Behind each thigh of a small stepping toy runs a link that keeps the body upright: it turns on two parallel 3 mm steel pins, 49 mm apart, and swings 15 degrees either way at up to two strides a second, unlubricated. It should stay hidden inside the thigh, whose back wall has its inner face 2.8 mm behind the line of the pins at 14 mm below the upper one and 0.2 mm ahead of that line at 28 mm, and it passes slots 5.8 mm wide. One of them opens that wall from 32.5 mm down and lets the link out to the lower pin, where its eye turns between two bosses 5.4 mm apart. A push on the body loads it with up to 5 N along its length before the toy tips, any play at the pins lets the body nod, and 200,000 are needed a year.

Acetal runs dry on steel and moulds to close bores, so the link needs no bushes. The eyes are 7.4 mm across and bored 3.08 mm: 0.08 mm of play turns freely and adds little nodding. Small lead-ins at both ends of each bore help the pins in.

A straight bar would run into the thigh's back wall. I bow the middle 5.6 mm forward, so the rear edge of the 5 mm wide bar lies 3.1 mm ahead of the pin line, clear of the wall at 28 mm. Near the lower pin it curves back, out through the slot in the wall, where it can be seen. There it misses the need to stay hidden, and no other bow would cure that, since the lower pin itself lies outside the thigh: the calf must rise behind the slot to cover it, leaning back far enough to clear the thigh as it swings.

The bow costs some bending: 5 N x 5.6 mm = 28 N mm on a 5 x 5 mm section is about 1.3 MPa, which is nothing for acetal. The thickness of 5 mm leaves 0.4 mm on each side in the slots, and 0.2 mm between the bosses at the lower pin. The link is the same on both faces, so one mould serves both legs.

The model, in CadQuery:

```python
"""Leg link."""

import math
import cadquery as cq

DRAFT = 1.0
EYE_PLAY = 0.08
LEAD_IN = 0.4
THIGH = 49
LINK_HALF = 2.5
EYE_R = 3.7
ROD_D = 3


def outline(points, z=0):
    """A closed outline through corners (x, y) or (x, y, radius)."""
    marks = []
    for k, p in enumerate(points):
        before, here, after = (cq.Vector(*q[:2]) for q in (points[k - 1], p, points[(k + 1) % len(points)]))
        if len(p) == 2:
            marks.append((here,))
            continue
        r, a, b = p[2], (before - here).normalized(), (after - here).normalized()
        half = a.getAngle(b) / 2
        reach = r / math.tan(half)
        marks.append((here + a * reach, here + (a + b).normalized() * (r / math.sin(half) - r), here + b * reach))
    start = marks[0][-1]
    line = cq.Workplane("XY", origin=(0, 0, z)).moveTo(start.x, start.y)
    for mark in marks[1:] + marks[:1]:
        if len(mark) > 1 or mark is not marks[0]:
            line = line.lineTo(mark[0].x, mark[0].y)
        if len(mark) > 1:
            line = line.threePointArc((mark[1].x, mark[1].y), (mark[2].x, mark[2].y))
    return line.close().val()


def grown(points, by):
    """The points of an outline, moved outward by a distance."""
    turn = math.copysign(1, sum(a[0] * b[1] - a[1] * b[0] for a, b in zip(points, points[1:] + points[:1])))
    out = []
    for k, p in enumerate(points):
        before, here, after = (cq.Vector(*q[:2]) for q in (points[k - 1], p, points[(k + 1) % len(points)]))
        a, b = (here - before).normalized(), (after - here).normalized()
        n, m = cq.Vector(a.y, -a.x) * turn, cq.Vector(b.y, -b.x) * turn
        q = here + (n + m) * (by / (1 + n.dot(m)))
        convex = math.copysign(1, a.cross(b).z * turn)
        out.append((q.x, q.y, p[2] + by * convex) if len(p) > 2 else (q.x, q.y))
    return out


def make_leg_link():
    """With the thigh it makes a parallelogram that keeps the body upright. The origin is its upper eye."""
    path, half = [(0, 0), (-1.4, -7), (-5.6, -24), (-5.6, -35), (-0.8, -41.5), (0, -THIGH)], 2.5
    eyes = [path[0], path[-1]]
    left, right = (grown(path + [(30, -THIGH / 2)], by)[1:5] for by in (half, -half))
    line = [
        (-half, 0),
        *((*p, r) for p, r in zip(left, (6, 14, 8, 3))),
        (-half, -THIGH),
        (half, -THIGH),
        *((*p, r) for p, r in zip(right[::-1], (7, 3, 9, 9))),
        (half, 0),
    ]
    inset = LINK_HALF * math.tan(math.radians(DRAFT))
    bar = cq.Solid.makeLoft([outline(line), outline(grown(line, -inset), LINK_HALF)], True)
    bores = cq.Workplane("XY").pushPoints(eyes).circle((ROD_D + EYE_PLAY) / 2).extrude(LINK_HALF, both=True)
    return (
        cq.Workplane("XY")
        .pushPoints(eyes)
        .circle(EYE_R)
        .extrude(LINK_HALF, taper=DRAFT)
        .union(cq.Workplane(obj=bar))
        .mirror("XY", union=True)
        .cut(bores)
        .faces("<Z or >Z")
        .edges(cq.selectors.RadiusNthSelector(0))
        .chamfer(LEAD_IN)
    )


result = make_leg_link()
```
